- Closes the hatch under a benchtop centrifuge and carries its drive, so that motor and plate come out downward together.
- Datum: rotor's axis and bench; x right, y rearward, z up, mm.
- The machine's floor has its underside at z 10, a Ø123 opening on the axis, and M4 nuts at x/y ±45/±58. Screw heads are Ø8.
- Three rubber mounts, Ø20, stand on the plate on a 100 mm circle, one at the rear and the others 120° apart. M6 screws enter them from below.
- Motor and loaded rotor weigh about 5 kg; the motor gives 1.3 N·m.
- A Ø9.5 drain hose comes down at x −70, y 0, to z 8.5.
- Two Ø7.9 nuts for the brake resistor hang 2 mm below the floor, at x 68.5, y −19 and 39.
- A drip tray with its rim at z 7.5 slides under the machine from the left, as far as x −50.
- Melt water may splash it. 2,000 are needed each year.

Hose, tray and the resistor's nuts leave little room, and they set this plate's size. It is flat galvanised steel, laser-cut, with zinc against splashes.

The thickness is 2 mm, so its underside lies at z 8, 0.5 mm above the tray's rim; a 3 mm plate would foul the tray. It is still strong enough. Taken as a beam between the screw rows, with the whole 5 kg in the middle, it sees (49 x 116 / 4) / (127 x 2² / 6) = 17 MPa.

Across the machine it measures 127 mm. That covers the Ø123 opening with 2 mm at each side and stays 1.75 mm clear of the hose on the left and 1.05 mm clear of the resistor's nuts on the right. Front to back nothing is in the way, so it grows to 150 mm and takes the four screws there, outside the opening. Their heads end at x −49, just short of the tray.

Holes are Ø4.5 for the M4 screws and Ø6.6 for the mounts' M6.

CAD program (build123d, mm):

```python
"""Motor plate. Here z = 0 is its underside, which lies 8 mm above the bench in the machine."""

from math import cos, radians, sin
from build123d import *

PLATE = 2
MOUNTS = [(50 * cos(radians(a)), 50 * sin(radians(a))) for a in (90, 210, 330)]
HATCH, HATCH_SCREWS = (127, 150), [(s * 45, t * 58) for s in (-1, 1) for t in (-1, 1)]  # the motor leaves downward on its plate


def holes(plane, points, d, depth, taper=0):
    """Round holes from the plane, against its normal."""
    with BuildSketch(plane) as s, Locations(*points):
        Circle(d / 2)
    extrude(s.sketch, -depth, taper=taper, mode=Mode.SUBTRACT)


def level(z):
    return Plane.XY.offset(z)


with BuildPart() as p:
    with BuildSketch():
        RectangleRounded(*HATCH, 10)
    extrude(amount=PLATE)
    holes(level(PLATE), HATCH_SCREWS, 4.5, PLATE)
    holes(level(PLATE), MOUNTS, 6.6, PLATE)

result = p.part
```
